This is the single output turn of a spot welder's transformer: 1.4 V, and about 5,500 A for a second at a time. Dimensions are from the centre of the core's front face.

- The core is 111 mm long. Its two windows are 51 mm wide and lie from 17.5 to 34.5 mm above and below centre.
- Inside the turn sits the boxed primary, 50 mm wide, reaching 29.7 mm above and below centre, and from 13 mm ahead of the datum to 124 mm behind it.
- A 0.5 mm insulating sheet lies between the turn and the outer side of each window.
- Lower end: a brass clamp sits on its upper face, 29.8 mm below centre, up to 28 mm ahead of the core.
- Upper end: a flat braid is pressed on a vertical face 36 mm ahead of the core by a 46 × 12 mm bar with two M5 screws, ±16.5 mm across and 18 mm above centre. The screws are threaded into a steel bar of the same outline, 6 mm thick and tapped M5, which lies against the back of the turn's end.
- Behind the core there is 35 mm of room.
- 4,000 a year.

The window leaves under 5 mm of height between primary and iron, but 51 mm of width, so the turn is a wide, thin copper bar of 45 × 4 mm. Its 179 mm² carries 5,500 A at 31 A/mm², which heats it by about 5 K in a one-second weld. It lies 0.7 mm from the iron, with the 0.5 mm sheet between.

The bar is cut, bent and drilled. The two rear bends have a 16 mm centreline radius, easy for 4 mm copper. The front bend is tighter, 6 mm, so that the short leg turned down ahead of the core keeps 14.8 mm of flat for the 12 mm clamp bar. Two 5.5 mm holes there take the M5 screws.

All long edges are rounded to 1 mm, so that they don't cut the insulation on either side. The lower end stays straight and flat, ready to be joined to the clamp.

CAD program (CadQuery, mm):

```python
"""Secondary. One turn of 45 x 4 copper bar with rounded edges

The origin lies 1 mm ahead of the core's front face and 53 mm below its centre. x runs to the rear, z up.
"""

import cadquery as cq

CLEAR = {4: 4.5, 5: 5.5, 6: 6.6, 10: 10.5, 12: 12.5, 14: 14.5}
HEIGHT = 106
MID = HEIGHT / 2
CORE_L = 112
LIMB = 35
COIL_PLAY = 0.15
COIL_T = 9
BARRIER_T = 1.5
BAR_W, BAR_T, BAR_REAR, BAR_R, BAR_EDGE_R = 45, 4, 131, 16, 1
TAIL_X, POST_X, POST_R, POST_END, POST_SCREW_Z = -27, -33, 6, 64, 71
WRAP_T = 1
STACK_L = CORE_L - WRAP_T
FORMER = (STACK_L + 2, LIMB + 2 * COIL_PLAY, BARRIER_T)  # inside length, height and corner radius
BAR_RISE = FORMER[1] / 2 + COIL_T + 2 * BARRIER_T + COIL_PLAY + BAR_T / 2
BAR_LOW, BAR_HIGH = MID - BAR_RISE, MID + BAR_RISE
BRAID_SCREW_Y = 16.5

path = (
    cq.Workplane("XZ")
    .moveTo(TAIL_X, BAR_LOW)
    .lineTo(BAR_REAR - BAR_R, BAR_LOW)
    .tangentArcPoint((BAR_REAR, BAR_LOW + BAR_R), relative=False)
    .lineTo(BAR_REAR, BAR_HIGH - BAR_R)
    .tangentArcPoint((BAR_REAR - BAR_R, BAR_HIGH), relative=False)
    .lineTo(POST_X + POST_R, BAR_HIGH)
    .tangentArcPoint((POST_X, BAR_HIGH - POST_R), relative=False)
    .lineTo(POST_X, POST_END)
    .wire()
)

section = cq.Sketch().rect(BAR_W, BAR_T).vertices().fillet(BAR_EDGE_R)

post_screws = (
    cq.Workplane("YZ", origin=(POST_X - BAR_T / 2, 0, POST_SCREW_Z))
    .pushPoints([(-BRAID_SCREW_Y, 0), (BRAID_SCREW_Y, 0)])
    .circle(CLEAR[5] / 2)
    .extrude(BAR_T)
)

turn = (
    cq.Workplane("YZ", origin=(TAIL_X, 0, BAR_LOW))
    .placeSketch(section)
    .sweep(path)
    .cut(post_screws)
)

result = turn
```
